Each leg of a drone ends under the frame's flat lower plate and needs a fitting there, 240 a year. The datum is the point where the leg's axis meets the plate's underside. The leg is a 20 mm tube with 2 mm walls, leaning 20° from upright, its foot outward. Its end is 10 mm from the datum along the axis, and 35 mm from the datum a 4.5 mm hole crosses it in the plane of the lean. The plate has four 4.5 mm holes, 13 mm either way along the craft and 9 mm either way across it. The battery's side stands 14.8 mm inboard, from 19 mm below the plate downwards. In a hard landing the leg pushes with 1 kN along its axis and up to 2 kN sideways in the plane of the lean. The leg must not rattle in flight, and has to come out for repair.

A barrel on the leg's axis meets a head whose top is cut at 20°, so that it lies flat on the plate. The head is 44 x 32 mm, with four M4 threads 8.5 mm deep for screws from above.

The bore is 20.15 mm and its floor, 10 mm from the datum, takes the leg's 1 kN directly. It holds 41 mm of tube against the sideways push. A cross bolt through the leg's hole retains it; the barrel is flattened to 26 mm there, so head and nut sit square.

The bolt alone would leave the 0.15 mm of play to rattle. So the barrel is slit along its 32 mm, and an M3 screw through two ears shuts it on the tube. With it loosened and the cross bolt out, the leg comes free.

6061 is enough: sideways load bends the barrel at roughly 50 MPa. It is milled from block, barrel and bore first, then the slit, then the sloping face on an angle plate. The slit is sized for a 63 mm saw, centred 39.5 mm from the leg's axis and stopping 30 mm from the datum. Its axis passes 17.5 mm from the ears, which beside its 16 mm bore leaves 9.5 mm for the arbor's flange. A 40 mm saw would pass only 6 mm from them, and with its 10 mm bore that leaves no room for a flange. The slit runs on into the head's end, where 3.5 mm stay whole at the edge and 12.7 mm between the screws.

CAD program (OpenSCAD, mm):

```openscad
// Leg socket. Origin where the leg's axis meets the lower plate's underside; z runs up the leaning leg, x along the craft, y inboard.

$fn = 96;
eps = 0.01;

LEAD_IN = 0.5;
SLIT = 1.5;
PITCH_4 = 0.7;
CLEAR_3 = 3.4;
CLEAR_4 = 4.5;
CORNER_8 = 4.2;
LEG_D = 20;
LEG_SPLAY = 20;
COLLAR_R = 13.5;
COLLAR_FLATS = 26;
SOCKET_L = 51;
SOCKET_HEAD = 19;
SOCKET_HEAD_SIZE = [44, 32];
SOCKET_FLOOR = 10;
SOCKET_BOLT = -35;
SOCKET_EAR_W = 11;
SOCKET_CLAMP = [-18, -44];
SOCKET_PLAY = 0.15;
SOCKET_SAW = 63;
SOCKET_SAW_AT = [-39.5, -30];  // the slit runs the barrel's length, so that one screw shuts it on the leg; the saw's arbor clears the ears
SOCKET_SCREWS = [for (x = [-13, 13], y = [-9, 9]) [x, y]];

length = SOCKET_HEAD_SIZE[0];
width = SOCKET_HEAD_SIZE[1];

// Upright, square to the plate, as the leaning leg sees it
module level() {
    rotate([LEG_SPLAY, 0, 0]) children();
}

// A flat-bottomed bore with a lead-in, upwards from the origin
module seat(d, depth) {
    translate([0, 0, -eps]) {
        cylinder(d = d, h = depth + eps);
        cylinder(r1 = d / 2 + LEAD_IN + eps, r2 = d / 2 - eps, h = LEAD_IN + 2 * eps);
    }
}

// A blind thread, drilled three pitches deeper, downwards from the origin
module tap(m, pitch, depth) {
    core = m - pitch;
    deep = depth + 3 * pitch;
    rotate_extrude()
        polygon([
            [0, eps], [0, -deep - 0.3 * core], [core / 2, -deep],
            [core / 2, -depth], [m / 2, -depth], [m / 2, eps]
        ]);
}

module collar() {
    intersection() {
        circle(COLLAR_R);
        square([3 * COLLAR_R, COLLAR_FLATS], center = true);
    }
}

module barrel() {
    offset(r = -CORNER_8) offset(delta = CORNER_8) {
        collar();
        translate([-length / 2, -SOCKET_EAR_W / 2])
            square([length / 2, SOCKET_EAR_W]);
    }
}

module head() {
    offset(r = 4)
        square([length - 8, width - 8], center = true);
}

module saw() {
    rotate([90, 0, 0])
        linear_extrude(SLIT, center = true)
            hull()
                for (z = [0, -SOCKET_SAW])
                    translate([SOCKET_SAW_AT[0], SOCKET_SAW_AT[1] + z])
                        circle(d = SOCKET_SAW, $fn = 240);
}

difference() {
    union() {
        translate([0, 0, -SOCKET_L])
            linear_extrude(SOCKET_L - SOCKET_HEAD) barrel();
        translate([0, 0, -SOCKET_HEAD])
            linear_extrude(2 * SOCKET_HEAD) head();
    }

    // the head's top lies level against the plate
    level()
        translate([-length, -length, 0])
            cube([2 * length, 2 * length, 2 * SOCKET_HEAD]);

    translate([0, 0, -SOCKET_L])
        seat(LEG_D + SOCKET_PLAY, SOCKET_L - SOCKET_FLOOR);

    saw();

    // bolt through the leg
    translate([0, 0, SOCKET_BOLT])
        rotate([90, 0, 0])
            cylinder(d = CLEAR_4, h = 2 * COLLAR_R, center = true);

    // clamp screw: clearance in one ear, thread in the other
    translate([SOCKET_CLAMP[0], 0, SOCKET_CLAMP[1]]) {
        rotate([90, 0, 0]) cylinder(d = CLEAR_3, h = COLLAR_R);
        rotate([-90, 0, 0]) cylinder(d = 3, h = COLLAR_R);
    }

    level()
        for (p = SOCKET_SCREWS)
            translate([p[0], p[1], 0]) tap(4, PITCH_4, 8.5);
}
```
